Barn feed scrapes along the lower edge of a robot's skirt, and this piece takes that wear while it clamps a 4 mm rubber strip against the skirt. It covers one half turn. Five steel sleeves, 16 mm across, end at radius 537 from the skirt's axis and 56.5 mm above the floor, at 18, 54, 90, 126 and 162° from a seam. M8 screws with 17.8 mm flanges pass through them. One more such sleeve and screw stands 1.74° from each seam, which may be 1 mm out. The rubber reaches from 84 down to 4 mm above the floor, and its lowest 25 mm must stay free to bend. Stay within radius 560. The feed presses with up to 1500 N, wet and acid, and a farm fitter must be able to change the piece from outside. Yearly need: 600.

This is a wearing cover, so it should be cheap, plain and held only by screws. I use 3.04 mm S235, laser-cut as a strip with its holes, rolled to a half ring of 540 mm outer radius and powder coated. The feed will scrape the coating off in time, and then the band is replaced.

It is 55 mm high, from 29 to 84 mm above the floor. The lower edge leaves 25 mm of rubber hanging free, and the screws sit at mid-height.

The inner face lies at radius 537, on the ends of the sleeves. The screws therefore clamp steel on steel, and the band only squeezes the rubber between them. The five middle holes are 9 mm. The two at the ends are 11 mm, which takes up the error at the seams and is still covered by the screws' 17.8 mm flanges.

The part in build123d (millimetres):

```python
"""Band."""

import math
from build123d import *

G11 = 3.04
P8 = 7.94
CLEAR = {3: 3.4, 4: 4.5, 5: 5.5, 6: 6.6, 8: 9, 10: 11}
BAND_R, BAND_Z, BAND_H = 540, 29, 55
SLEEVE_L = 3.5
HOOP_R, HOOP_T = BAND_R - G11 - SLEEVE_L, P8
CONE_Z = BAND_Z + BAND_H
SEAM_GAP = 0.06
BAND_SCREW_Z, BAND_SCREW_ANGLES = BAND_Z + BAND_H / 2, range(18, 180, 36)
SPLICE_PITCH = 32
SEAM_HOLE = 11  # play for the welded halves, under the flanges of the seams' screws
HANG = (Align.CENTER, Align.CENTER, Align.MAX)


def sin(degrees):
    return math.sin(math.radians(degrees))


def cos(degrees):
    return math.cos(math.radians(degrees))


def bore(places, d, depth):
    """Holes from each place along its -z, in the part that is open."""
    with Locations(*places):
        Cylinder(d / 2, depth, align=HANG, mode=Mode.SUBTRACT)


def outline(points, radius=0):
    """A polygon with rounded corners; a point's third number is its own radius."""
    if sum(a[0] * b[1] - a[1] * b[0] for a, b in zip(points, [*points[1:], points[0]])) < 0:
        points = points[::-1]
    face = Face(Wire.make_polygon([p[:2] for p in points]))
    for p in points:
        if r := p[2] if len(p) > 2 else radius:
            face = face.fillet_2d(r, [face.vertices().sort_by_distance(p[:2])[0]])
    return face


def turned(profile, arc=360, start=0):
    """A solid of revolution about z from points (radius, z) or (radius, z, corner radius)."""
    with BuildPart() as body:
        with BuildSketch(Plane.XZ.rotated((0, 0, start))):
            add(outline(profile))
        revolve(axis=Axis.Z, revolution_arc=arc)
    return body.part


def seat(origin, z_dir, x_dir=None):
    return Plane(origin=origin, x_dir=x_dir, z_dir=z_dir).location


def half_ring(inner, outer, z, height):
    return turned([(inner, z), (outer, z), (outer, z + height), (inner, z + height)], 180 - 2 * SEAM_GAP, SEAM_GAP)


def radial(angle, r, z, lean=0):
    """A place on a round wall: z outward, x along the wall."""
    return Rot(0, 0, angle) * seat((r, 0, z), (cos(lean), 0, sin(lean)), (0, 1, 0))


HOOP_HOLE_TURN = math.degrees(SPLICE_PITCH / 2 / (HOOP_R - HOOP_T))
SEAM_ANGLES = (HOOP_HOLE_TURN, 180 - HOOP_HOLE_TURN)
outer = BAND_R
t = G11
z = BAND_Z
d = CLEAR[8]
seam_d = SEAM_HOLE

with BuildPart() as hoop:
    add(half_ring(outer - t, outer, z, CONE_Z - z))
    bore([radial(a, outer + 1, BAND_SCREW_Z) for a in BAND_SCREW_ANGLES], d, t + 2)
    bore([radial(a, outer + 1, BAND_SCREW_Z) for a in SEAM_ANGLES], seam_d, t + 2)

result = hoop.part
```
